A small gear motor drives the bolt of a wafer pod loader's lock through one pair of spur gears, and we need the driving gear, 400 a year. Measured from the motor's mounting face, the 4 mm shaft is 10.5 mm long, with a flat (3.5 mm across) on its last 6 mm; the mating gear's teeth lie from 5.3 to 9.3 mm on an axis 27.2 mm away, and are bare 7075-T6 aluminium in a film of grease: 56 teeth, module 0.8, 20°, profile shift -0.3, tip diameter 45.92 mm, thinned by 0.06 mm towards a total backlash of 0.12 mm. The shaft gives 39 N mm at 230 rpm in either direction, 2.33 turns a stroke and 24 strokes an hour for five years, in cleanroom air at 10 to 40 °C with isopropanol wiping and no shed particles allowed.

The centres fix the tooth count: 2 × 27.2 / 0.8 = 68, less 56 leaves 12. Twelve teeth at 20° would be undercut, so they are shifted by +0.3, which also cancels the gear's -0.3 at this centre distance. Thinning them by 0.06 mm completes the backlash.

A stroke takes 2.33 × 12 = 28 of the gear's teeth through the mesh once each, but each pinion tooth two or three times. I use stainless 303, which avoids aluminium rubbing on aluminium and needs no plating that could flake. Tooth force is 39 / 4.8 = 8.1 N; at the tip of one tooth that gives 8.1 × 1.8 / (4 × 1.27² / 6) = 14 MPa at the root.

The D bore has 0.015 mm of clearance all round, for retaining compound, and stops against the end of the shaft's flat. From there, 4.8 mm of width reaches the gear's far face. Only 1.2 mm of flat remains, too little for a setscrew hub. Without a hub, the blank is turned, broached right through and hobbed with free run-out.

The part in FreeCAD (millimetres):

```python
"""Pinion. Z = 0 is its end face 9.3 mm from the motor's mounting face, and Z runs towards the motor."""

from math import acos, cos, degrees, pi, radians, sin, tan

import FreeCAD as App
import Part
from FreeCAD import Vector


def polar(r, angle):
    return Vector(r * cos(radians(angle)), r * sin(radians(angle)), 0)


SHAFT_D = 4
SHAFT_FLAT = 3.5
MODULE = 0.8
PRESSURE = 20
SHIFT = 0.3
BACKLASH = 0.06
PINION_TEETH = 12
PINION_W, PINION_BORE = 4.8, 4.03
PINION_FLAT = SHAFT_FLAT - SHAFT_D + PINION_BORE / 2


def toothed(teeth, shift):
    """Outline of an involute spur gear, with a tooth on +x."""
    alpha, pitch = radians(PRESSURE), MODULE * teeth / 2
    base, tip, root = pitch * cos(alpha), pitch + MODULE * (1 + shift), pitch - MODULE * (1.25 - shift)
    start = max(base, root)

    def half(r):
        roll = acos(min(1, base / r))
        return degrees((pi / 2 + 2 * shift * tan(alpha) - BACKLASH / MODULE) / teeth + tan(alpha) - alpha - tan(roll) + roll)

    def flank(a, side):
        edges = []
        if root < base:
            foot = a + side * half(base)
            edges.append(Part.LineSegment(polar(root, foot), polar(base, foot)).toShape())
        curve = Part.BSplineCurve()
        curve.interpolate([polar(r, a + side * half(r)) for r in radii])
        edges.append(curve.toShape())
        return edges

    def arc(r, a, b):
        return Part.Arc(polar(r, a), polar(r, (a + b) / 2), polar(r, b)).toShape()

    radii = [start + (tip - start) * k for k in (0, 0.15, 0.4, 0.7, 1)]
    edges = []
    for n in range(teeth):
        a, b = n * 360 / teeth, (n + 1) * 360 / teeth
        edges += flank(a, -1)
        edges.append(arc(tip, a - half(tip), a + half(tip)))
        edges += flank(a, 1)[::-1]
        edges.append(arc(root, a + half(root), b - half(root)))
    return Part.Face(Part.Wire(edges))


pinion = toothed(PINION_TEETH, SHIFT).extrude(Vector(0, 0, PINION_W))
bore = Part.makeCylinder(PINION_BORE / 2, PINION_W)
bore = bore.common(Part.makeBox(PINION_BORE + PINION_FLAT, 2 * PINION_BORE, PINION_W,
                                Vector(-PINION_BORE, -PINION_BORE, 0)))
pinion = pinion.cut(bore)

result = pinion
Part.show(result)
```
